Two wire ropes lift the arm of a cart. This piece joins one rope to the arm, and four are made a year.

The datum is the middle of the arm's side face. The arm is 40 mm square, with an 8 mm slot along the middle of each face.

- The rope rises vertically, 49 mm out from the side face.
- It ends in an M5 stud with 45 mm of thread and a 22 mm shank above. The rope's length is set here.
- At the top of the travel, a sheave's rim is 138 mm above the datum. The shank must stay below it.
- Along the arm, a guide bracket begins 9 mm from the rope's centreline.
- A switch flag with an M4 stud sits 60 mm out and 88 mm up.
- One rope may have to take the whole pull, 560 N if the winch stalls.
- If a screw works loose, the arm must not drop.

The last demand sets the shape: a hook reaches 30 mm under the arm, so the pull bears on metal and the screws only keep the hook from tipping off. One M6 goes into the side slot and one into the slot below.

The profile is flat, so I laser-cut it from 15 mm 6061-T6 and drill the cross holes in a jig. Half of 15 mm leaves 1.5 mm to the guide bracket.

The top arm ends 94 mm up. With the stud centred in it, the shank reaches about 133 mm, under the sheave at 138. Nuts above and below the arm set the rope. In a plain 4 mm hole the flag's M4 stud finds no thread to hold it, so this hole is left out of the laser cut, then drilled 3.3 mm and tapped M4.

Upright and arm are 12 mm thick, with a sloped gusset between them. At 560 N the upright bends with 560 x 43 mm = 24 N m. With the direct pull, that is 70 MPa in the full section and at most 125 MPa at the screw hole, about half the yield.

The model, in FreeCAD:

```python
"""Hanger. It hooks under the boom and stands on its side (x = 0), along y. The rope's length is set by the nuts on both sides of its arm."""

import FreeCAD as App
import Part
from FreeCAD import Vector

CELL = 30
PROFILE_EDGE = 1
CLEAR = {3: 3.4, 4: 4.5, 5: 5.5, 6: 6.6, 8: 9}
RIGHT_TOWER_X = (-210, -20)
GUIDE_X = 95
BLOCK_TOP = 16
RAIL_SEAT = 1
CARRIAGE_T = 6
RAIL_X = RIGHT_TOWER_X[1] + CELL / 2 - RAIL_SEAT
BOOM = 40
BOOM_X = RAIL_X + BLOCK_TOP + CARRIAGE_T + BOOM / 2
ROPE_D = 2
SHEAVE_ROOT = 28
SHEAVE_R = (SHEAVE_ROOT + ROPE_D) / 2
SHEAVE_X = (120, 265)
HANGER_T, HANGER_BAR, HANGER_ABOVE, HANGER_REACH, HANGER_HOOK, HANGER_GUSSET = 15, 12, 94, 68, 30, 20
HANGER_ROPE = SHEAVE_X[0] - SHEAVE_R - BOOM_X - BOOM / 2
SENSOR_FLAG = 6
HANGER_FLAG = (GUIDE_X + CELL / 2 + SENSOR_FLAG - BOOM_X - BOOM / 2, HANGER_ABOVE - HANGER_BAR / 2)
X = Vector(1, 0, 0)
Y = Vector(0, 1, 0)


def rod(start, way, d, length):
    return Part.makeCylinder(d / 2, length, Vector(*start), way)


HANGER_HOLES = [((HANGER_BAR, 0), -X, CLEAR[6]), ((-BOOM / 2, -BOOM / 2 - HANGER_BAR), Y, CLEAR[6]), ((HANGER_ROPE, HANGER_ABOVE), -Y, CLEAR[5])]  # mouth, way in and size

seat, foot, under = -BOOM / 2, -BOOM / 2 - HANGER_BAR, HANGER_ABOVE - HANGER_BAR
points = [(0, seat), (-HANGER_HOOK, seat), (-HANGER_HOOK, foot), (HANGER_BAR, foot), (HANGER_BAR, under - 2 * HANGER_GUSSET), (HANGER_BAR + HANGER_GUSSET, under),
          (HANGER_REACH, under), (HANGER_REACH, HANGER_ABOVE), (0, HANGER_ABOVE)]
profile = Part.makePolygon([Vector(x, y, -HANGER_T / 2) for x, y in points + points[:1]])
part = Part.Face(profile).extrude(Vector(0, 0, HANGER_T))

root = Vector(0, seat, 0)
others = [e for e in part.Edges if abs(e.CenterOfMass.z) < 0.01 and e.CenterOfMass.distanceToPoint(root) > 0.01]
part = part.makeFillet(3, others)
part = part.makeFillet(PROFILE_EDGE, [e for e in part.Edges if e.CenterOfMass.distanceToPoint(root) < 0.01])

part = part.cut(Part.makeCylinder(3.3 / 2, HANGER_T, Vector(*HANGER_FLAG, -HANGER_T / 2)))  # drilled and tapped M4, not laser-cut
for mouth, way, d in HANGER_HOLES:
    part = part.cut(rod(mouth, way, d, HANGER_BAR))

result = part
Part.show(result)
```
